- Carries the servo of a belt-driven ball screw and holds down the screw's bearings, in a leg drive for gait training.
- Datum: screw axis, on the top face of an aluminium block 150 x 90 mm (x by y).
- Block: M5 threads at (±36, ±33). Two bearings lie stacked in it. The upper one's outer ring is nominally flush with the top, 47 mm outside and 36 mm inside. A 31 mm hub turns through it and widens to 54 mm from 6 mm above the datum.
- Guide bushes of 28 mm stand up out of the block at x = ±55.
- Servo: hangs below, 60 mm square, 50 mm pilot, four M5 threads on a 70 mm circle. The belt sets its axis at x = 108.3 and must be tensioned.
- Four hood pillars with M4 x 6 studs stand on it, at (−52, 35), (68, −35), (−61, −18) and (61, 18). Under each, the block has a hole 4.5 mm wide and 3 mm deep for the stud's tip.
- A hood closes round it, 85 mm wide inside, from x = −106 to 145. No open floor is wanted.
- Belt pull is under 100 N.
- The screw can lift the bearings against the plate with 440 N when driven, and with 800 N when the motor's brake holds it.
- 300 a year.

With shims on the bearings, one flat plate can do all of this: clamp the bearings, carry the motor and close the hood from below. I laser cut it from 5 mm 6061-T6, tumble the edges and anodise it. Only the four M4 holes need a tap.

The plate is 247 x 84 mm with 10 mm corners, which leaves 0.5 mm to the hood along each side, 2 mm at each end and about 5 mm across the corners, too little for a finger. The middle hole is 42 mm. It clears the turning hub and inner ring, yet overlaps the 47 mm outer ring by 2.5 mm all round. Alone it does not surely clamp that ring: two bearings lie stacked in the block, each may be 0.12 mm under its width, and so they can be 0.24 mm loose. At assembly I therefore have the outer ring's depth measured, and shim rings of 37 x 47 mm laid on it until they stand 0.05 to 0.1 mm above the block. Rings 0.1, 0.15 and 0.2 mm thick, singly or in pairs, give the steps of 0.05 mm that this takes. Two 29 mm holes let the guide bushes through.

The motor's pilot hole and its four screw holes are slots with 3 mm of travel along the belt. The motor is slid outwards to tension the belt and then clamped, so no idler is needed. The belt runs over the two motor screws nearer the block, so the outer two are tightened first, and for the others the key pushes the belt about 2 mm aside. Its axis lies only 33 mm beyond the block's edge, so 5 mm is ample for its weight and the belt's pull. It also leaves 1 mm under the wide part of the hub. The screw's thrust is the largest load: 800 N in the middle between screws 72 mm apart bends the 42 mm of plate beside the hole with 14.4 N m, which gives 82 MPa, about a third of what 6061-T6 bears before it yields. The shims lift the plate by up to 0.1 mm over the 25 mm from ring to screw, which bends it to about 80 MPa; even if the two add up, about a third is left in hand.

CAD program (FreeCAD, mm):

```python
"""Motor plate. It is also the floor of the hood, which shuts the belt in."""

import math
import FreeCAD as App
import Part
from FreeCAD import Vector

CLEAR = {3: 3.4, 4: 4.5, 5: 5.5, 6: 6.6, 8: 9, 10: 11}
BLOCK = (150, 90, 40)
ROD_X = 55
BALL_BUSH = (28, 37)
MOTOR_PLATE_T = 5
MOTOR_X = 108.3
MOTOR_PCD = 70
DRIVE_ENDS = (-104, 143)
PLATE_SCREWS = [(x, y) for x in (-36, 36) for y in (-33, 33)]
DRIVE_HOOD_SCREWS = [(-52, 35), (68, -35), (-61, -18), (61, 18)]
BELT_TAKE_UP = 3


def polar(r, degrees, about=(0, 0)):
    return about[0] + r * math.cos(math.radians(degrees)), about[1] + r * math.sin(math.radians(degrees))


MOTOR_SCREWS = [polar(MOTOR_PCD / 2, a, (MOTOR_X, 0)) for a in (45, 135, 225, 315)]


def oblong(x0, x1, y0, y1, r, height):
    """A block with its upright edges rounded."""
    block = Part.makeBox(x1 - x0, y1 - y0, height, Vector(x0, y0, 0))
    return block.makeFillet(r, [e for e in block.Edges if e.BoundBox.ZLength > height / 2])


def slot(x, y, d, travel, height):
    """A round-ended slot along x, centred on (x, y)."""
    r, x0, x1 = d / 2, x - travel / 2, x + travel / 2
    edges = [
        Part.LineSegment(Vector(x0, y - r, 0), Vector(x1, y - r, 0)).toShape(),
        Part.Arc(Vector(x1, y - r, 0), Vector(x1 + r, y, 0), Vector(x1, y + r, 0)).toShape(),
        Part.LineSegment(Vector(x1, y + r, 0), Vector(x0, y + r, 0)).toShape(),
        Part.Arc(Vector(x0, y + r, 0), Vector(x0 - r, y, 0), Vector(x0, y - r, 0)).toShape(),
    ]
    return Part.Face(Part.Wire(edges)).extrude(Vector(0, 0, height))


def drill(d, points, depth):
    return [Part.makeCylinder(d / 2, depth, Vector(x, y, 0)) for x, y in points]


plate = oblong(*DRIVE_ENDS, 3 - BLOCK[1] / 2, BLOCK[1] / 2 - 3, 10, MOTOR_PLATE_T)
holes = drill(42, [(0, 0)], MOTOR_PLATE_T)  # its rim presses on the shims on the bearings' outer ring
holes += drill(BALL_BUSH[0] + 1, [(-ROD_X, 0), (ROD_X, 0)], MOTOR_PLATE_T)
for (x, y), d in [((MOTOR_X, 0), 50.4), *((p, CLEAR[5]) for p in MOTOR_SCREWS)]:  # 60 mm servo flange, 50 mm pilot; the slots tension the belt
    holes.append(slot(x, y, d, BELT_TAKE_UP, MOTOR_PLATE_T))
holes += drill(CLEAR[5], PLATE_SCREWS, MOTOR_PLATE_T)
holes += drill(4, DRIVE_HOOD_SCREWS, MOTOR_PLATE_T)

result = plate.cut(holes)
Part.show(result)
```
